A 3.4 mm bundle of wires comes up the axis of a robot's last joint, which turns 175° each way, and ends in a plug on a circuit board. The bundle must be tied exactly on the axis above the board, so that the twist stays below the tie and never works the plug. Two standoffs with M3 threads, 32 mm from the axis at +67.5° and −67.5°, offer the only support. Expect tugs of 20 N at most, in a closed dry space. One goes into each of 500 arms a year.

The two standoffs are 59 mm apart, and the line between them passes 12 mm from the axis. A straight bar would hold the bundle off centre, so I bend the outline inward to a nose at the axis.

The nose's edge stops 1.7 mm from the axis, which is the bundle's radius. Tied against it, the bundle sits on centre and only twists.

I laser cut the bridge flat from 2.5 mm 6061. The arms are 4.5 mm wide, narrow enough for a cable tie to loop round. A 20 N tug gives 20 × 59 / 4 / 4.7 mm³ = 63 MPa, well inside the alloy's strength. The feet widen to Ø8 round 3.4 mm holes, so that the screw heads have metal under them.

The part in CadQuery (millimetres):

```python
"""Tool bridge. Holds the last harness on the axis, so that the joint's twist stays out of its plug."""

from math import atan2, cos, degrees, radians, sin
import cadquery as cq

CLEAR = {2.5: 2.9, 3: 3.4, 4: 4.5, 5: 5.5, 6: 6.6, 8: 9}
POST_M = 3
BRIDGE_T = 2.5
BRIDGE_WIDTH = 4.5
TOOL_BUNDLE_D = 3.4
TOOL_BOARD_SCREW_R = 32
TOOL_BOARD_ANGLES = (67.5, -67.5, 157.5, -157.5)


def polar(r, angle):
    return r * cos(radians(angle)), r * sin(radians(angle))


def around(r, angles):
    return [polar(r, angle) for angle in angles]


def tool_board_spots():
    return around(TOOL_BOARD_SCREW_R, TOOL_BOARD_ANGLES)


width, feet = BRIDGE_WIDTH, tool_board_spots()[:2]
nose = cq.Vector((TOOL_BUNDLE_D + width) / 2, 0)

bridge = cq.Workplane("XY").pushPoints(feet).circle(4).extrude(BRIDGE_T)
for knee, foot in zip((cq.Vector(8.5, 10), cq.Vector(8.5, -10)), feet):
    for start, end in ((nose, knee), (knee, cq.Vector(*foot))):
        middle, span = (start + end) * 0.5, end - start
        bridge = bridge.union(
            cq.Workplane("XY")
            .center(middle.x, middle.y)
            .slot2D(span.Length + width, width, degrees(atan2(span.y, span.x)))
            .extrude(BRIDGE_T)
        )
bridge = bridge.cut(
    cq.Workplane("XY").pushPoints(feet).circle(CLEAR[POST_M] / 2).extrude(BRIDGE_T)
)

result = bridge
```
